- Housing of a hot and cold water mixing valve; 1,500 a year.
- Pipes: hot and cold 1 in NPT from below, 222.25 mm apart; blend 1-1/4 in NPT upward; plugged 3/4 in NPT port on the cold side; 1/4 in NPT thermometer in the blend.
- Control unit, heights below the top face: M76×1.5 thread under an O-ring bore of 77; O-rings on a 67.6 mm spigot at 40 and a 59.6 mm one at 75; lower end at 120. Blend leaves it at 17–32, cold enters at 51–58, hot at 87–92. Its dome is 87 across.
- Over each inlet: cap M45×1.5 (O-ring bore 46), seat M32×1.5 (O-ring bore 33) at 77 below the top, strainer 38 × 61 between.
- 8.6 bar, 82 °C, drinking water.
- Room: 330 wide, 125 deep.
- Large threads are tapped, and taps wander slightly.

Three ring-shaped water rooms at different heights can't be drilled, so this is a sand casting with a core, in phosphor bronze, which suits drinking water. The mould parts through the port axes, with 1.2° of draft and 5 mm walls.

The main bore sits 138 mm from the hot inlet and 84.25 from the cold. Midway, the 59 mm outlet boss would not fit beside the 87 mm barrel, and behind it the body would be too deep. Hot water passes under the outlet chamber down a sloping passage to the lowest gallery.

The lands between galleries are bored 68 and 60, 0.4 over the control unit. A tap that wanders then can't make metal bind, and only the O-rings touch. Each sealing bore opens with a 30° lead-in wider than the free ring.

The flat wing sides span 60 mm at most: 0.86 × 60² / (2 × 5²) = 62 MPa at full pressure. A lug below the wing has a 7.5 mm cross hole.

The part in CadQuery (millimetres):

```python
"""Body."""

from math import radians, tan
import cadquery as cq

INLET_NPT, OUTLET_NPT, PLUG_NPT = (32.2, 2.209), (40.9, 2.209), (25.7, 1.814)  # NPT 1, 1-1/4 and 3/4: 33.2, 42 and 26.6 at the port's face
GAUGE_NPT = (12.9, 1.411)  # NPT 1/4: 13.6 at the port's face
DOME_M = (76, 1.5)
CAP_M = (45, 1.5)
SEAT_M = (32, 1.5)
GLAND = 2
UNDERCUT = 1.5
COUNTERBORE = 5.5
MOUTH = 0.8
LEAD = 1
HOT_X, INLET_CENTRES, OUTLET_X = -138, 222.25, -73.3
COLD_X = HOT_X + INLET_CENTRES
TOWERS = (HOT_X, COLD_X)
WALL, DRAFT, BLEND = 5, 1.2, 3
BARREL_D, BARREL_Z, BARREL_R = 87, -130, 14
TOWER_D, WING_TOP, WING_Z = 59.5, -11, -81
COLLAR_Z, COLLAR_STEP, OUTLET_D = -12.5, 1.5, 59
SLOPE_X, SLOPE = -119, 27.5
INLET_D, INLET_Z, INLET_TAP = 50.8, -113, 19
WEB, WEB_Z = 5, -107.5
PAD_W, PAD_Y, PAD_TOP, PAD_Z = 42.5, 44, -23.5, -112.5
LUG_X, LUG_Z, LUG_D, LUG_Y, LUG_HOLE = -36, -120.5, 19, 32, 7.5
SLOPE_END = WING_Z - (LUG_X - SLOPE_X) * tan(radians(SLOPE))
SIDE_X, SIDE_Z, SIDE_D = 119.5, -44.5, 36.5
GAUGE_Z, GAUGE_BOSS_Y, GAUGE_BOSS_D = -37.5, -35, 26
CEILING, FLOOR = WING_TOP - WALL, WING_Z + WALL + 0.5
MIX_X, MIX_Z, WINDOW_W = -98, -50, 42  # outlet chamber and the galleries' windows
LAND_1, LAND_2 = (68, -33, -46), (60, -68, -80)  # bore, top and bottom of the lands between the galleries
SEAT_Z, SEAT_RECESS, SEAT_TAP = -77, 43, 15.5


def minor(thread):
    return thread[0] - thread[1]


def neck(thread):
    return thread[0] - 2 * UNDERCUT


def turned(*profile):
    """A solid of revolution about z from (diameter, z) points."""
    return cq.Workplane("XZ").polyline([(d / 2, z) for d, z in profile]).close().revolve(360, (0, 0, 0), (0, 1, 0))


def port(thread, depth):
    """Profile of the hole for a threaded part with an O-ring under its shoulder: lead-in, sealing bore and thread."""
    bore = neck(thread) + 2 * GLAND
    return [(bore + 2 * MOUTH, 0), (bore, -MOUTH / tan(radians(30))), (bore, -COUNTERBORE), (thread[0], -COUNTERBORE), (thread[0], -depth)]


def revolved(profile):
    """The solid between a profile of (diameter, z) points and the z axis."""
    return turned((0, profile[0][1]), *profile, (0, profile[-1][1]))


def drafted(outline, reach):
    """An outline in the parting plane (x, z), drawn out to both sides with draft."""
    wire = outline.faces().val().outerWire()
    end = wire.offset2D(-reach * tan(radians(DRAFT)), "intersection")[0]
    back, front = [
        cq.Workplane(obj=cq.Solid.makeLoft([wire, end.moved(cq.Location((0, 0, way * reach)))]).moved(cq.Location(cq.Plane.XZ())))
        for way in (-1, 1)
    ]
    return back.union(front)


def blended(body, part, radius, where=lambda p: True):
    """A body with a part added and the edges where they meet filleted."""
    old = cq.Compound.makeCompound(body.edges().vals() + part.edges().vals())

    def chosen(edge):
        p = edge.positionAt(0.5)
        return where(p) and old.distance(cq.Vertex.makeVertex(p.x, p.y, p.z)) > 1e-3

    return body.union(part).edges().filter(chosen).fillet(radius)


def collars():
    """The top face: four rings joined by webs."""
    corners = cq.selectors.BoxSelector((-200, 1, -1), (200, 50, 1)) + cq.selectors.BoxSelector((-200, -50, -1), (200, -1, 1))
    return (
        cq.Sketch()
        .circle((BARREL_D + COLLAR_STEP) / 2)
        .push([(x, 0) for x in TOWERS])
        .circle((TOWER_D + COLLAR_STEP) / 2)
        .reset()
        .push([(OUTLET_X, 0)])
        .circle(OUTLET_D / 2)
        .reset()
        .push([(HOT_X + INLET_CENTRES / 2, 0)])
        .rect(INLET_CENTRES, WEB)
        .reset()
        .clean()
        .vertices(corners)
        .fillet(2)
        .reset()
    )


def wing_slot(width):
    """An upright slot round both towers, from the top face down."""
    return cq.Workplane(origin=(HOT_X + INLET_CENTRES / 2, 0, 0)).slot2D(INLET_CENTRES + width, width).extrude(BARREL_Z)


def body_outside():
    side = (
        cq.Sketch()
        .polygon([(HOT_X - 40, WING_TOP), (HOT_X - 40, WING_Z), (SLOPE_X, WING_Z), (LUG_X, SLOPE_END), (0, SLOPE_END), (0, WING_Z),
                  (COLD_X + 40, WING_Z), (COLD_X + 40, WING_TOP), (HOT_X - 40, WING_TOP)])
        .vertices(cq.selectors.NearestToPointSelector((SLOPE_X, WING_Z, 0)))
        .fillet(12)
        .reset()
    )
    wings = (
        wing_slot(TOWER_D)
        .intersect(drafted(side, TOWER_D / 2 + 1))
        .faces()
        .filter(lambda f: abs(f.normalAt().z) > 0.5)
        .edges()
        .filter(lambda e: abs(e.positionAt(0.5).y) > 5 and abs(e.tangentAt(0.5).y) < 0.99)
        .fillet(BLEND)
    )
    lug = (
        cq.Sketch()
        .segment((-BLEND, LUG_Z + LUG_D / 2), (LUG_X, LUG_Z + LUG_D / 2))
        .arc((LUG_X, LUG_Z + LUG_D / 2), (LUG_X - LUG_D / 2, LUG_Z), (LUG_X, LUG_Z - LUG_D / 2))
        .segment((LUG_X, LUG_Z - LUG_D / 2), (-BLEND, LUG_Z - LUG_D / 2))
        .close()
        .assemble()
    )
    pad = (
        cq.Sketch()
        .push([(0, (PAD_TOP + PAD_Z) / 2)])
        .rect(PAD_W + 2 * PAD_Y * tan(radians(DRAFT)), PAD_TOP - PAD_Z + 2 * PAD_Y * tan(radians(DRAFT)))
        .reset()
    )
    barrel = (
        cq.Sketch()
        .polygon([(0, COLLAR_Z), (0, BARREL_Z - 1), (BARREL_D / 2, BARREL_Z + 0.5), (BARREL_D / 2, COLLAR_Z - 2),
                  ((BARREL_D + COLLAR_STEP) / 2, COLLAR_Z), (0, COLLAR_Z)])
        .vertices(cq.selectors.NearestToPointSelector((BARREL_D / 2, BARREL_Z + 0.5, 0)))
        .fillet(BARREL_R)
        .reset()
    )
    body = cq.Workplane("XZ").placeSketch(barrel).revolve(360, (0, 0, 0), (0, 1, 0))
    body = body.union(cq.Workplane().placeSketch(collars()).extrude(COLLAR_Z))
    for x in TOWERS:
        body = body.union(cq.Workplane(obj=cq.Solid.makeCone(
            (TOWER_D - COLLAR_STEP) / 2, (TOWER_D + COLLAR_STEP) / 2, 4, cq.Vector(x, 0, COLLAR_Z - 4))))
    body = body.union(cq.Workplane(origin=(OUTLET_X, 0, COLLAR_Z - WALL)).circle(OUTLET_D / 2).extrude(WALL))
    body = body.union(wings)
    body = body.union(
        cq.Workplane(origin=(0, 0, INLET_Z)).pushPoints([(x, 0) for x in TOWERS]).circle(INLET_D / 2).extrude(FLOOR - INLET_Z))
    web = cq.Workplane(origin=(HOT_X + INLET_CENTRES / 2, 0, WEB_Z)).box(INLET_CENTRES, WEB, FLOOR - WEB_Z, centered=(True, True, False))
    body = blended(body, web, 2, lambda p: abs(p.y) > 2)
    body = blended(body, drafted(pad, PAD_Y), 2, lambda p: abs(p.x) > PAD_W / 4)
    body = body.union(drafted(lug, LUG_Y))
    body = body.union(cq.Workplane("YZ", origin=(COLD_X, 0, SIDE_Z)).circle(SIDE_D / 2).extrude(SIDE_X - COLD_X))
    gauge_boss = cq.Workplane(obj=cq.Solid.makeCone(
        GAUGE_BOSS_D / 2 + 3, GAUGE_BOSS_D / 2, 8, cq.Vector(OUTLET_X, GAUGE_BOSS_Y + 8, GAUGE_Z), cq.Vector(0, -1, 0)))
    return blended(body, gauge_boss, 2)


def wing_room(*outline):
    """The part of the wings' hollow that lies within an outline (x, z), outside the barrel."""

    def is_corner(edge):
        at_tower = any(abs(edge.positionAt(0.5).x - x) < 1e-6 for x in TOWERS)
        return not (at_tower and abs(edge.tangentAt(0.5).z) > 0.99)

    return (
        cq.Workplane("XZ")
        .polyline(outline)
        .close()
        .extrude(TOWER_D, both=True)
        .intersect(wing_slot(TOWER_D - 2 * WALL))
        .cut(cq.Workplane().circle(BARREL_D / 2).extrude(BARREL_Z))
        .edges()
        .filter(is_corner)
        .fillet(BLEND)
    )


def body_rooms():
    """The cored rooms: three galleries round the main bore (mixed, cold, hot), each with a window into its wing."""
    passage, knee = LUG_Z + LUG_D / 2, SLOPE_X + 2
    galleries = [(CEILING, LAND_1[1], -1), (LAND_1[2], LAND_2[1], 1), (LAND_2[2], BARREL_Z + WALL, -1)]
    rooms = cq.Workplane()
    for top, low, way in galleries:
        ring = (
            cq.Workplane(origin=(0, 0, low))
            .circle(BARREL_D / 2 - WALL)
            .extrude(top - low)
            .edges(">Z")
            .fillet(BLEND)
            .edges("<Z")
            .fillet(BARREL_R - WALL if low == BARREL_Z + WALL else BLEND)
        )
        low = max(low, passage)
        window = (
            cq.Workplane("YZ", origin=(0, 0, (top + low) / 2))
            .rect(WINDOW_W, top - low - 1)
            .extrude(way * (BARREL_D / 2 + BLEND))
            .edges("|X")
            .fillet(BLEND + 1)
        )
        gallery = ring.union(window)
        rooms = rooms.union(gallery) if rooms.solids().size() else gallery
    rooms = rooms.union(wing_room((MIX_X, CEILING), (MIX_X, MIX_Z), (0, MIX_Z), (0, CEILING)))
    rooms = rooms.union(wing_room((0, CEILING), (0, FLOOR), (COLD_X + TOWER_D, FLOOR), (COLD_X + TOWER_D, CEILING)))
    rooms = rooms.union(
        wing_room((HOT_X - TOWER_D, CEILING), (HOT_X - TOWER_D, FLOOR), (knee, FLOOR), (knee + (FLOOR - passage) / tan(radians(SLOPE)), passage),
                  (0, passage), (0, MIX_Z - WALL), (MIX_X - WALL, MIX_Z - WALL), (MIX_X - WALL, CEILING)))
    return rooms.cut(cq.Workplane("XZ", origin=(LUG_X, 0, LUG_Z)).circle(LUG_HOLE / 2 + WALL - 0.5).extrude(LUG_Y, both=True))


def land_bore(land):
    d, top, low = land
    return [(d + 2 * LEAD, top), (d, top - LEAD / tan(radians(30))), (d, low)]


def make_body():
    body = body_outside().cut(body_rooms())
    for profile in (port(DOME_M, 1 - CEILING), land_bore(LAND_1), land_bore(LAND_2)):
        body = body.cut(revolved(profile))
    for x in TOWERS:
        body = (
            body.cut(revolved(port(CAP_M, 1 - CEILING)).translate((x, 0, 0)))
            .cut(cq.Workplane(origin=(x, 0, SEAT_Z)).circle(SEAT_RECESS / 2).extrude(WALL))
            .cut(revolved(port(SEAT_M, SEAT_TAP)).translate((x, 0, SEAT_Z)))
            .cut(cq.Workplane(origin=(x, 0, SEAT_Z)).circle(minor(SEAT_M) / 2).extrude(INLET_Z - SEAT_Z))
            .cut(pipe_port(INLET_NPT, INLET_TAP).rotate((0, 0, 0), (1, 0, 0), 180).translate((x, 0, INLET_Z)))
        )
    return (
        body.cut(pipe_port(OUTLET_NPT, 1 - CEILING).translate((OUTLET_X, 0, 0)))
        .cut(cq.Workplane("YZ", origin=(SIDE_X, 0, SIDE_Z)).circle(PLUG_NPT[0] / 2).extrude(-20))
        .cut(cq.Workplane("XZ", origin=(OUTLET_X, GAUGE_BOSS_Y, GAUGE_Z)).circle(GAUGE_NPT[0] / 2).extrude(-15))
        .cut(cq.Workplane("XZ", origin=(LUG_X, 0, LUG_Z)).circle(LUG_HOLE / 2).extrude(1.5 * LUG_Y, both=True))
    )


def pipe_port(thread, depth):
    return revolved([(thread[0] + 2 * LEAD, 0), (thread[0], -LEAD), (thread[0], -depth)])


result = make_body()
```
